Rear housing of a servo press drive. It encloses the belt, holds the screw's front ball bearing and carries the geared motor.

- Datum: screw axis. The motor axis is 117.4 below, adjustable by 4.
- Pulleys: 95 and 72 over their flanges, 40 wide; the upper one has 4 mm hubs.
- Bearing: 52 × 15, ahead of the upper pulley.
- Ahead: a 90 mm square housing with a 64 mm spigot, 3 long. Four M10 tie rods at ±33 × ±33 end here, each drawn to 25 kN; the 54 kN press force pushes back against them.
- Motor: 12 kg, on a plate 88 × 94 × 12.7 with M6 threads at ±18 across and ±41 up and down. It faces forward, under the square housing.
- Open at the rear for fitting the belt, then covered. IP54.
- 100 a year.

I mill this from a block of 6061, as 100 a year don't justify a casting pattern. It measures 116 × 241 × 80, and a pocket 46 deep from the rear takes pulleys and belt. The pocket is 102 wide at the upper pulley, 3.5 clear of its flange on each side, and narrows to 88 below.

The upper part stays 80 long, because bearing seat, spigot bore and tie rods are there. The rods' nuts sink to a seat with 16 mm of metal under it; beneath a 20 mm washer the pressure is 25,000 ÷ 226 = 111 N/mm², which 6061 stands.

The lower part is cut back to 52, leaving a 6 mm floor for the motor plate and room for the plate in front. Its four screw slots are 4 mm longer than wide, for tensioning. They end 46.3 above and below the motor axis. A plate 94 high ends at 47, so 2 mm off centre it leaves them open by 1.3, which IP54 doesn't allow. I therefore ask the motor plate's designer for a plate 100 high, with its threads where they are: at either end of the travel it still covers the slots by 1.7. The housing's front face has room for it, with at least 14.4 left between plate and upper block. The underside of the upper block gives a tensioning screw something to push against.

The part in CadQuery (millimetres):

```python
"""Belt housing."""

import math
import cadquery as cq

SIDES = (-1, 1)
COARSE = {3: 0.5, 4: 0.7, 5: 0.8, 6: 1, 8: 1.25, 10: 1.5, 12: 1.75, 14: 2}  # ISO 261 pitches
CLEAR = {3: 3.4, 4: 4.5, 5: 5.5, 6: 6.6, 8: 9, 10: 11, 12: 13.5, 14: 15.5}  # ISO 273 medium
GRIP = 0.02
LEAD_IN = 0.5


def corners(a, b, centre=(0, 0)):
    return [(centre[0] + i * a, centre[1] + j * b) for i in SIDES for j in SIDES]


def both_halves(half):
    """An outline that is symmetric about its second axis, from the corners of one half."""
    return half + [(-u, v) for u, v in reversed(half)]


TIE_RODS = corners(33, 33)
TIE_HOLE = 10.6
REAR_PILOT_D, REAR_PILOT_L = 64, 3
BELT_PITCH = 8
BELT_TEETH = 60
SCREW_TEETH, MOTOR_TEETH = 35, 26
SCREW_R, MOTOR_R = (n * BELT_PITCH / (2 * math.pi) for n in (SCREW_TEETH, MOTOR_TEETH))
BELT_SLACK = BELT_TEETH * BELT_PITCH - math.pi * (SCREW_R + MOTOR_R)
CENTRES = (BELT_SLACK + math.sqrt(BELT_SLACK**2 - 8 * (SCREW_R - MOTOR_R) ** 2)) / 4
PULLEY_W = 40
PULLEY_HUB = (32, 4)
FRONT_BEARING = (25, 52, 15, 33.6)
BELT_HOUSING_L, BELT_HOUSING_LOW, BELT_DEPTH, BLOCK_UNDER, BLOCK_CHAMFER = 80, 52, 46, -51, 10
BELT_HALF, BELT_TOP, BELT_BOTTOM = 58, 62, -179
BELT_CORNER = 5
BELT_ROOM = both_halves([(44, -169), (44, -80), (51, -48), (51, 51)])
BELT_ROOM_CORNER = 16
PULLEY_X = PULLEY_HUB[1]
FRONT_BEARING_X = PULLEY_X + PULLEY_W + PULLEY_HUB[1]
TIE_SEAT = 64
COVER_SCREWS = [(side * 51, z) for side in SIDES for z in (55, -88, -172)]
COVER_DOWELS = [(51, -110), (-30, 56.5)]
PLATE_SCREWS, PLATE_TRAVEL = corners(18, 41), 4  # a motor plate 100 high keeps the slots covered over this travel
SIDE_PLUGS, SIDE_TAP = [(61, side * 43) for side in SIDES], (53, 1)


def across(x):
    """A workplane across the screw axis, with y and z as its axes."""
    return cq.Workplane("YZ", origin=(x, 0, 0))


def outside(x, length, taper=0):
    """The outer rectangle of the housing, extruded forward from x."""
    return (
        across(x)
        .center(0, (BELT_TOP + BELT_BOTTOM) / 2)
        .rect(2 * BELT_HALF, BELT_TOP - BELT_BOTTOM)
        .extrude(length, taper=taper)
    )


def drilled(plane, places, d, depth):
    return plane.pushPoints(places).circle(d / 2).extrude(depth)


def tapped(plane, places, d, depth, way=1):
    """Blind threads, with the drilled holes three pitches past them."""
    pitch = COARSE[d]
    core = round(d - pitch + 0.001, 1)
    thread = drilled(plane, places, d, way * depth)
    return thread.union(drilled(plane, places, core, way * (depth + 3 * pitch)))


# Block, chamfered round its front face
housing = (
    outside(0, BELT_HOUSING_L - BLOCK_CHAMFER)
    .edges("|X").fillet(BELT_CORNER)
    .union(outside(BELT_HOUSING_L - BLOCK_CHAMFER, BLOCK_CHAMFER, taper=45))
    .intersect(outside(0, BELT_HOUSING_L).edges("|X").fillet(BELT_CORNER))
)

# Low part in front of the motor
housing = housing.cut(
    cq.Workplane("XY", origin=(BELT_HOUSING_LOW, 0, BELT_BOTTOM)).box(
        BELT_HOUSING_L - BELT_HOUSING_LOW,
        2 * BELT_HALF,
        BLOCK_UNDER - BELT_BOTTOM,
        centered=(False, True, False),
    )
)

# Room for the belt
housing = housing.cut(
    across(0).polyline(BELT_ROOM).close().extrude(BELT_DEPTH).edges("|X").fillet(BELT_ROOM_CORNER)
)

# Motor opening and the slots for the motor plate
wall = BELT_HOUSING_LOW - BELT_DEPTH
housing = housing.cut(drilled(across(BELT_DEPTH), [(0, -CENTRES)], 38, wall))
housing = housing.cut(
    across(BELT_DEPTH)
    .pushPoints([(y, z - CENTRES) for y, z in PLATE_SCREWS])
    .slot2D(CLEAR[6] + PLATE_TRAVEL, CLEAR[6], 90)
    .extrude(wall)
)

# Bearing seat, screw passage and pilot bore
bearing_r = FRONT_BEARING[1] / 2
bearing_end = FRONT_BEARING_X + FRONT_BEARING[2] + 0.5
pilot_end = BELT_HOUSING_L - REAR_PILOT_L - 0.5
housing = housing.cut(
    cq.Workplane("XY")
    .polyline([
        (BELT_DEPTH, 0),
        (BELT_DEPTH, bearing_r + LEAD_IN),
        (BELT_DEPTH + LEAD_IN, bearing_r),
        (bearing_end, bearing_r),
        (bearing_end, 42 / 2),
        (pilot_end, 42 / 2),
        (pilot_end, REAR_PILOT_D / 2),
        (BELT_HOUSING_L, REAR_PILOT_D / 2),
        (BELT_HOUSING_L, 0),
    ])
    .close()
    .revolve(360, (0, 0, 0), (1, 0, 0))
)

# Tie rods
housing = housing.cut(drilled(across(BELT_DEPTH), TIE_RODS, 24, TIE_SEAT - BELT_DEPTH))
housing = housing.cut(drilled(across(TIE_SEAT), TIE_RODS, TIE_HOLE, BELT_HOUSING_L - TIE_SEAT))

# Cover screws and dowels
housing = housing.cut(tapped(across(0), COVER_SCREWS, 5, 13))
housing = housing.cut(drilled(across(0), COVER_DOWELS, 5 - GRIP, 12))

# Threads in the sides
for side in SIDES:
    face = cq.Workplane("XZ", origin=(0, side * BELT_HALF, 0))
    housing = housing.cut(tapped(face, SIDE_PLUGS + [SIDE_TAP], 8, 10, way=side))

result = housing
```
